- What it does: closes the lower end of a hanging lift cylinder, holds its gland and lets the oil in.
- Datum: the cylinder's axis, and the face where the gland's flange meets this part; heights go up from there.
- Gland: flange 62 in diameter, thread M52 × 1.5 up to 26 high, and an O-ring 49 × 2 on a 49.4 neck just inside the flange.
- Barrel: steel tube 50 outside, 44 bore, coming from above, joined for good.
- A 40 mm plunger, with a 43.6 piston on its end, moves through it.
- Oil: G1/4 port on the side toward the truck's middle, 46 high.
- Load: 160 bar. At the end of the stroke the piston also lands on the gland, 35 kN in all.
- Room: a fixed plate starts 70 above the datum; a wall stands 32 from the axis.
- Yearly need: 400.

Everything here is round except the port, so I turn it from S355, which welds well to the barrel. Outside it is 62, matching the gland's flange and just clearing the wall. It is 65 high, 5 short of the plate above.

From below: a lead-in chamfer and a plain bore of 52.6 that squeezes the O-ring, the M52 × 1.5 thread from 4.5 to 29, a run-out, then the barrel's own 44 bore. Seal bore and thread are cut in one chucking, so they share an axis. At the top a socket 50.2 wide and 6 deep centres the tube for welding.

Oil reaches the O-ring through the thread, so the thin wall there counts: 16 × 52.6 / 9.4 = 90 MPa round it, and 35 kN / 846 mm² = 41 MPa along it. The port sits above the thread, where the wall is 9 thick, and is cross-drilled through into the bore.

The model, in CadQuery:

```python
"""Cylinder head."""

import cadquery as cq

PORT_D = 13.157
BARREL_D = 50
BARREL_WALL = 3
BARREL_BORE = BARREL_D - 2 * BARREL_WALL
GLAND_D = 62
GLAND_THREAD = 52
HEAD_THREAD = (4.5, 29)
RAM_HEAD_H = 65
RAM_SOCKET = 6
RAM_PORT = 46


def half_section(corners):
    """The section (diameter, z) of a turned piece."""
    return cq.Workplane("XZ").polyline([(d / 2, z) for d, z in corners]).close()


(start, end), socket, floor = HEAD_THREAD, BARREL_D + 0.2, RAM_HEAD_H - RAM_SOCKET
head = half_section([
    (GLAND_THREAD + 2, 0),
    (GLAND_D, 0),
    (GLAND_D, RAM_HEAD_H - 2),
    (GLAND_D - 4, RAM_HEAD_H),
    (socket, RAM_HEAD_H),
    (socket, floor),
    (BARREL_BORE, floor),
    (BARREL_BORE, end + 4),
    (GLAND_THREAD + 0.6, end + 4),
    (GLAND_THREAD + 0.6, end),
    (GLAND_THREAD, end),
    (GLAND_THREAD, start),
    (GLAND_THREAD + 0.6, start),
    (GLAND_THREAD + 0.6, 0.7),
]).revolve(360, (0, 0, 0), (0, 1, 0))

port = cq.Workplane("YZ", origin=(GLAND_D / 2, 0, RAM_PORT)).circle(PORT_D / 2).extrude(-14)
head = head.cut(port)

result = head
```
